When the transformer is opened, the crane lifts its cover with core, coils and tap changer hanging underneath, about 6.2 t by estimate. Design the lifting point for this; four are used.

They stand on the 12 mm steel cover, 945 mm either side of the core's middle lengthwise and 240 mm either side of the centre line. Below the cover, the M24 rods that carry the core are 40 mm further in. The pull is upward, from a spreader, and a sling may lean a little along the tank. A large hook or shackle must go straight in.

The load is never quite even, so allow 35% of it on one point: 6.2 × 9.81 × 0.35 = 21 kN.

They stay outdoors on the cover for good. 400 a year.

Each eye is cut from 25 mm S355 plate and welded on by its flat foot. Nothing needs bending or machining, and the plate stands along the tank, so a leaning sling loads it in its own plane.

The ring is 135 mm outside with an 88 mm hole, which gives a large hook or shackle room to enter. That leaves 23.5 mm of metal over the hole and beside it.

The crown is the weak place, because the hook bends it. Taken as a plain ring with the load at one point, the moment is 0.318 × 21,000 × 55.75 = 372,000 N mm. Over 25 × 23.5²/6 = 2,300 mm³ this gives about 162 MPa. S235 of this thickness yields at 225 MPa and would have only 1.4 times in hand, and a lifting point should have at least 2. So the plate is S355, which yields at 345 MPa and gives 2.1. Beside the hole, the straight pull is only 21,000/(47 × 25) = 18 MPa.

The foot is 81 mm wide, so the root carries 21,000/(81 × 25) = 10 MPa.

The model, in CadQuery:

```python
"""Cover eye."""

import cadquery as cq

EYE_D = 135
EYE_BORE = 88
EYE_T = 25  # plate S355; S235 is too weak for the crown


def eye(d, inner, t):
    """A lifting eye that stands on a flat foot at y = 0."""
    return (
        cq.Workplane("XY")
        .moveTo(0, d / 2 + 2)
        .circle(d / 2)
        .extrude(t)
        .moveTo(0, d / 8)
        .rect(0.6 * d, d / 4)
        .extrude(t)
        .moveTo(0, d / 2 + 2)
        .circle(inner / 2)
        .cutThruAll()
    )


result = eye(EYE_D, EYE_BORE, EYE_T)
```
